Design a needle that pierces felt and foam at a slant of 30° to the surface and carries its share of a 2 kg load. We use 3,000 a year.

Datum: the top of the head, with the needle right out. A carrier holds the head in a pocket 3 mm across and 1.15 mm deep, above a 2.2 mm hole. A fixed guide, reamed to 2.1 mm with a 0.3 mm chamfer, begins 33 mm from the datum and ends at the contact face, 48.5 mm from it. The tip must reach 12 mm beyond. The needle then draws back 13 mm and must not leave its guide.

Beyond the face, needles from the other side cross this one 2.1 mm away, centre to centre, and must not touch it.

The load is 2.9 N sideways, 3 mm from the tip, or 89 N endwise if this needle alone hits something hard.

At 2.1 mm spacing, two full 2 mm shanks would clear by 0.1 mm. So the last 10 mm is thinned to 1.2 mm, which leaves 0.9 mm, and ends in a point 3 mm long. A 1 mm taper leads up to the shank.

The total length is 48.5 + 12 = 60.5 mm. Drawn back, 3.2 mm of full shank is still in the guide, so the needle can't lose its place.

The side load bends the thin end with 2.9 x 7 = 20 N mm, about 120 MPa on 0.17 mm³. Endwise, a 1.2 mm pin standing 12 mm out buckles at about 350 N, well above 89 N.

It is made from 420 stainless wire: the head is upset cold, to 2.8 x 1 mm, and the point is formed. Then the needle is hardened for wear and its shank ground to 2 mm. Heading wastes no bar, and suits thousands a year.

CAD program (OpenSCAD, mm):

```openscad
// Short needle.

$fn = 96;

ANGLE = 30;  // needles to the contact face
STROKE = 6;  // depth of the tips below the face, in the deepest of the three versions
FULL_OUT = round(10 * STROKE / sin(ANGLE)) / 10;
NEEDLE_D = 2;  // the shank
END_D = 1.2;  // the thinner end that pierces
POINT_L = 3;
TIP_D = 0.2;
END_L = 10;  // withdrawn, 3.2 of a short needle's shank and 9.9 of a long one's stay in their guides
SHOULDER_L = 1;
HEAD_D = 2.8;
HEAD_T = 1;
LOW_ROW = [3.4, -4.6];  // the middle needle of the row
SEAT = 23.5;
PILOT_L = 9.5;
FLOOR_T = 1.5;
FLOOR = FLOOR_T - PILOT_L;
BUMPER_T = 1;
SPACER_T = 1;  // 5 thick gives 4 mm of stroke, and 8 thick 2.5 mm, each with a longer screw
SPACER_AT = FLOOR + BUMPER_T;
SPACER_GAP = 0.1;
PISTON_AT = SPACER_AT + SPACER_T + SPACER_GAP;
ROD_AT = 3.4;
ROD_L = 42;
YOKE_T = 11;
EAR_T = 5.5;
KEY_DEPTH = 1;
ROD_END = SEAT + PISTON_AT + ROD_AT + ROD_L;
YOKE_AT = ROD_END - KEY_DEPTH + EAR_T - YOKE_T;
SHORT_NEEDLE_L = round(10 * (YOKE_AT + FULL_OUT + LOW_ROW[1] / tan(ANGLE))) / 10;

// A needle with the top of its head at z = 0 and its tip down.
module needle(length) {
    translate([0, 0, -length])
        rotate_extrude()
            polygon([
                [0, 0],
                [TIP_D / 2, 0],
                [END_D / 2, POINT_L],
                [END_D / 2, END_L],
                [NEEDLE_D / 2, END_L + SHOULDER_L],
                [NEEDLE_D / 2, length - HEAD_T],
                [HEAD_D / 2, length - HEAD_T],
                [HEAD_D / 2, length],
                [0, length]
            ]);
}

needle(SHORT_NEEDLE_L);
```
